- One sits on each end of a motor's stator stack, keeps the coils off the steel and guides them during winding.
- Sizes are from the motor's axis and the stack's end face.
- Stack: twelve teeth 9.5 wide, from radius 35 to the yoke at 51; four 3 mm holes on a 105 circle, in line with teeth.
- A film 0.25 thick lines each slot, keeps the wire off the teeth's sides and stands 2 mm out of the stack at both ends.
- Each tooth gets 36 turns of 1.12 wire between radii 37.8 and 50.6. The coil's end rises to 6.6 mm inside and 10 mm outside.
- The winder's needle, 2.3 thick, passes down the middle between teeth.
- A rotor of 68.4 diameter turns inside; the housing's bore is 113.
- Winding tension, then varnish and up to 155 °C.
- 6,000 a year.

Heat and varnish rule out the common plastics, and twelve identical saddles call for moulding, so I choose PPS with 40% glass.

Each tooth gets a cap 3 mm high, as wide as the tooth, with its top edges rounded to 2 mm so that the wire isn't bent sharply. A fence 8 mm high stands at the inner end, above the 6.6 mm of coil, and keeps wire out of the air gap. Its inner face lies at radius 35, flush with the teeth and 0.8 from the rotor. The fences are 15.5 wide, which leaves just over 3 mm between neighbours for the needle.

Outside, a twelve-sided wall 10 mm high backs the coils and ties the caps together. Its foot is a 2 mm flange of 111, 1 mm clear of the housing. Four tapered pegs locate the piece until the coils trap it. Upright faces have 1 to 2° of draft.

The model, in CadQuery:

```python
"""End insulator."""

import math
import cadquery as cq

DRAFT = 1  # degrees, on flange, wall and fences; the caps' sides have twice this
SLOTS = 12
TOOTH_W = 9.5
SHOE_R = 36.6
YOKE_R = 51
PEG_PCD = 105
PEG_D = 2.8
PEG_H = 2.5
INSULATOR_D, INSULATOR_T, CAP_H, CAP_R, WALL_H, FENCE_T, FENCE_W, FENCE_H = 111, 2, 3, 2, 10, 1.6, 15.5, 8


def polar(r, angle):
    return r * math.cos(math.radians(angle)), r * math.sin(math.radians(angle))


def ring(pcd, count, first=0):
    return [polar(pcd / 2, first + 360 * k / count) for k in range(count)]


PEGS = ring(PEG_PCD, 4)
HALF_SLOT = 180 / SLOTS


def yoke_corners(flat_r):
    """Corners of the polygon with a flat, flat_r from the centre, behind each tooth."""
    return ring(2 * flat_r / math.cos(math.radians(HALF_SLOT)), SLOTS, HALF_SLOT)


flange = cq.Workplane("XY").circle(INSULATOR_D / 2).extrude(INSULATOR_T, taper=DRAFT)
wall = (
    cq.Workplane("XY")
    .polyline(yoke_corners(YOKE_R + INSULATOR_T))
    .close()
    .extrude(WALL_H, taper=DRAFT)
)
# the room widens upwards, so it is drawn at the rim and narrows down to YOKE_R
rim_r = YOKE_R + WALL_H * math.tan(math.radians(DRAFT))
room = (
    cq.Workplane("XY", origin=(0, 0, WALL_H))
    .polyline(yoke_corners(rim_r))
    .close()
    .extrude(-WALL_H, taper=DRAFT)
)
insulator = flange.union(wall).cut(room)

cap_top = TOOTH_W / 2 - CAP_H * math.tan(math.radians(2 * DRAFT))
cap = (
    cq.Workplane("YZ", origin=(SHOE_R - FENCE_T / 2, 0, 0))
    .polyline([(-TOOTH_W / 2, 0), (TOOTH_W / 2, 0), (cap_top, CAP_H), (-cap_top, CAP_H)])
    .close()
    .extrude(YOKE_R - SHOE_R + FENCE_T)
    .edges("|X and >Z")
    .fillet(CAP_R)
)
# keeps the coil end out of the air gap
fence = (
    cq.Workplane("XY", origin=(SHOE_R - FENCE_T / 2, 0, 0))
    .placeSketch(cq.Sketch().rect(FENCE_T, FENCE_W).vertices().fillet(0.5))
    .extrude(FENCE_H, taper=DRAFT)
)
tooth = cap.union(fence)
for k in range(SLOTS):
    insulator = insulator.union(tooth.rotate((0, 0, 0), (0, 0, 1), 360 * k / SLOTS))

peg = cq.Solid.makeCone(PEG_D / 2, PEG_D / 2 - 0.15, PEG_H, dir=cq.Vector(0, 0, -1))
pegs = cq.Workplane("XY").pushPoints(PEGS).eachpoint(lambda loc: peg.moved(loc))
insulator = insulator.union(pegs)

result = insulator
```
